- Job: turned by a sliding rod, it draws a bench vise's moving jaw shut and pushes it open.
- Datum: the shoulder that presses on the jaw; distances run into the vise.
- At the shoulder: hardened washer, bore 21 mm, outside 37 mm, 3 mm thick. Then the jaw's front wall, 16 mm thick, with a 20.5 mm hole.
- Behind the wall: a spring 25 mm long as fitted, a 3 mm washer, and a split pin for a 3.2 mm hole that holds them.
- Nut: Tr20 x 4, right hand, 34 mm long. It starts at 101 mm with the jaws closed and at 251 mm fully open.
- Rod: 12 mm thick, slides crosswise outside the shoulder.
- Loads: 12 kN of pull; up to 55 N m before the rod bends.
- The grip must hold when the rod is let go.
- Greased; 4,000 a year.

Pull and twist meet at the thread's run-out. The relief there is 15.3 mm thick, so 12 kN gives 12,000 / 184 = 65 MPa of tension, and 55 N m gives 16 × 55,000 / (π × 15.3³) = 78 MPa of shear. Together that is √(65² + 3 × 78²) = 150 MPa, which C45 carries without hardening, as it yields at 300 MPa or more. The single-start thread has a lead angle of 4.0 degrees, below the greased friction angle of 5.7 degrees at 0.10, so the grip holds.

Turning the head from solid would waste most of the bar. The shank is reduced, and head and collar are upset from it; then the screw is turned, threaded, cross-drilled and zinc plated.

The 32 mm collar spreads the thrust over 458 mm² of washer, at 26 MPa. The head is 25 mm across, which leaves 6 mm of steel beside the 12.5 mm hole for the rod.

The thread starts at 95 mm, ahead of the nut when closed, and the screw ends at 287 mm, just past the nut when open. The pin's hole is at 48.3 mm, where the spring presses the pin against its far side.

The part in CadQuery (millimetres):

```python
"""Lead screw. The head's shoulder is z = 0, the handle lies along x."""

from math import radians, tan
import cadquery as cq

FRONT_WALL = 16
HEAD_D, HEAD_L, HANDLE_AT = 25, 25, 11
COLLAR_D, COLLAR_T, CENTRE_D = 32, 3, 5  # the head's collar turns on the thrust washer
THRUST_T = 3
CENTRE_DEPTH = CENTRE_D / 2 / tan(radians(30))
HANDLE_D = 12
HANDLE_HOLE = HANDLE_D + 0.5
SCREW_D = 20
PITCH = 4
ROOT_D = 15.5
GROOVE_TIP, FLANK = 1.4, 15  # the screw's pitch diameter is 17.74: 7e to ISO 2903
SCREW_L, THREAD_FROM, RELIEF_W, RELIEF_D = 287, 95, 8, 15.3  # from the head's shoulder
SPRING_L = 25
WASHER_T = 3
PIN_HOLE = 3.2
PIN_D = 2.9
SPRING_AT = THRUST_T + FRONT_WALL
PIN_AT = SPRING_AT + SPRING_L + WASHER_T + PIN_D / 2
PIN_HOLE_AT = PIN_AT - (PIN_HOLE - PIN_D) / 2  # the spring keeps the pin against the far side of its hole


def thread_groove(root, crest, start, turns):
    """The turns of a trapezoidal groove about z, from its root radius to just past the crest; it starts on +x."""
    wide = GROOVE_TIP / 2 + abs(crest - root) * tan(radians(FLANK))
    turn = (
        cq.Workplane("XZ")
        .polyline([(root, -GROOVE_TIP / 2), (crest, -wide), (crest, wide), (root, GROOVE_TIP / 2)])
        .close()
        .sweep(cq.Wire.makeHelix(PITCH, PITCH, root), isFrenet=True)
    )
    return [turn.translate((0, 0, start + k * PITCH)) for k in range(turns)]


SCREW_THREAD_AT = THREAD_FROM - PITCH

r, root, head, collar = SCREW_D / 2, RELIEF_D / 2, HEAD_D / 2, COLLAR_D / 2
screw = (
    cq.Workplane("XZ")
    .polyline([
        (0, -HEAD_L), (head - 2, -HEAD_L), (head, 2 - HEAD_L), (head, -COLLAR_T), (collar - 0.5, -COLLAR_T),
        (collar, 0.5 - COLLAR_T), (collar, 0), (r, 0), (r, THREAD_FROM - RELIEF_W), (root, THREAD_FROM - RELIEF_W),
        (root, THREAD_FROM), (r, THREAD_FROM), (r, SCREW_L - 3), (r - 3, SCREW_L),
        (CENTRE_D / 2, SCREW_L), (0, SCREW_L - CENTRE_DEPTH),  # centre hole
    ])
    .close()
    .revolve(360, (0, 0, 0), (0, 1, 0))
)
handle_hole = cq.Workplane("YZ", origin=(0, 0, -HANDLE_AT)).circle(HANDLE_HOLE / 2).extrude(HEAD_D, both=True)
pin_hole = cq.Workplane("XZ", origin=(0, 0, PIN_HOLE_AT)).circle(PIN_HOLE / 2).extrude(SCREW_D, both=True)
screw = screw.cut(handle_hole).cut(pin_hole)
for turn in thread_groove(ROOT_D / 2, r + 0.2, SCREW_THREAD_AT, (SCREW_L - THREAD_FROM) // PITCH + 2):
    screw = screw.cut(turn)

result = screw
```
